Inside a cryopump's 30 mm cylinder, this body moves 25 mm up and down 72 times a minute and carries a pack of bismuth shot, 21 mm across and 90 mm long, through which helium flows between an 80 K end above and a 15 K end below. At the bottom of the stroke, measured from the cylinder's floor, its lower end stays 2 mm clear and a steel link meets its top at 127 mm, with an M22 × 1 stub reaching 10 mm down to the pack and a 29.4 mm shoulder; copper surrounds the bore up to 48.5 mm, and gas should give up its cold there. A PTFE piston ring, 27.2 mm inside and 3 mm high, seals just under the shoulder, the link pulls with at most 110 N, and the body is lowered blind into its bore at assembly; 400 a year.

Between 80 and 15 K the body must not carry heat past its own packing. Phenolic laminate leaks about 0.3 W/m K × 3.5 cm² × 65 K / 0.1 m = 0.07 W. It is turned and bored from rod.

The upper part is 29.7 mm across and runs 0.15 mm from the bore. The lowest 27 mm is 28.8 mm across. Gas leaves the pack through four 3 mm ports 21.5 mm up and sweeps down this 0.6 mm gap along the cold wall. At the top of the stroke the ports stand at 2 + 25 + 21.5 = 48.5 mm, just where the copper ends.

The pack rests on a 2.5 mm ledge over a 7 mm deep chamber that feeds the ports. At the top, the seat for the piston ring is open upward. The ring slips on unstretched and the link's shoulder closes the groove. The wall between thread and seat is 2.6 mm, and 110 N / 201 mm² is only 0.5 MPa.

A 2.5 mm chamfer on the nose finds the bore.

CAD program (build123d, mm):

```python
"""Second displacer. z = 0 is its lower end, 2 mm above the cylinder's floor at the bottom of the stroke."""

from collections import namedtuple
from math import cos, radians, sin
from build123d import *

BORE_2 = 30
BODY_2_L = 125
NOSE = 2.5
SEAL_H = 3
SEAL_2_ROOT = 27.2
SEAL_GROOVE = SEAL_H + 0.15
PACK_2_D = 21
PACK_2_Z = 25
PLENUM = 7
LEDGE = 2.5
PORT_2_Z = PACK_2_Z - PLENUM / 2
LINK_THREAD = (22, 1)
LINK_IN = 10
Holes = namedtuple("Holes", "at way d depth pitch kind", defaults=(0, "through"))


def polar(r, angle, z=0):
    return r * cos(radians(angle)), r * sin(radians(angle)), z


def evenly(n, first=0):
    return [first + 360 * k / n for k in range(n)]


def radial(d_outer, z, d, depth):
    return [Holes([polar(d_outer / 2, a, z)], polar(-1, a), d, depth) for a in CORNERS]


CORNERS = evenly(4, 45)
BODY_2_HOLES = radial(BORE_2, PORT_2_Z, 3, 8)
STANDING = (Align.CENTER, Align.CENTER, Align.MIN)
CUT = Mode.SUBTRACT


def disc(d, z0, z1, at=(0, 0), mode=Mode.ADD):
    with Locations((at[0], at[1], z0)):
        Cylinder(d / 2, z1 - z0, align=STANDING, mode=mode)


def bore(d, z0, z1, at=(0, 0)):
    disc(d, z0, z1, at, CUT)


def rim(piece, d, z):
    return [e for e in piece.edges().filter_by(GeomType.CIRCLE) if abs(e.radius - d / 2) < 0.01 and abs(e.arc_center.Z - z) < 0.01]


def drill(*groups):
    for h in groups:
        with Locations(*[Plane(mouth, z_dir=h.way) for mouth in h.at]):
            Cylinder(h.d / 2, h.depth, align=STANDING, mode=CUT)
            if h.pitch and h.kind == "blind":
                Cylinder((h.d - h.pitch) / 2, h.depth + 2 * h.pitch, align=STANDING, mode=CUT)
            if h.kind == "reamed":
                Cylinder(h.d / 2 - 0.1, h.depth + 1, align=STANDING, mode=CUT)
            if h.kind == "pointed":
                with Locations((0, 0, h.depth)):
                    Cone(h.d / 2, 0, 0.3 * h.d, align=STANDING, mode=CUT)


def displacer_body(piece, cylinder, length, seal_root, pack_d, pack_z):
    disc(cylinder - 1.2, 0, pack_z + 2)  # the gas sweeps the heat station through this gap
    chamfer(rim(piece, cylinder - 1.2, 0), NOSE)  # finds the bore
    disc(cylinder - 0.3, pack_z + 2, length - SEAL_GROOVE)
    disc(seal_root, length - SEAL_GROOVE, length)
    bore(pack_d, pack_z, length)


with BuildPart() as p:
    displacer_body(p, BORE_2, BODY_2_L, SEAL_2_ROOT, PACK_2_D, PACK_2_Z)
    bore(PACK_2_D - 2 * LEDGE, PACK_2_Z - PLENUM, PACK_2_Z)
    bore(LINK_THREAD[0], BODY_2_L - LINK_IN - 2, BODY_2_L)
    drill(*BODY_2_HOLES)

result = p.part
```
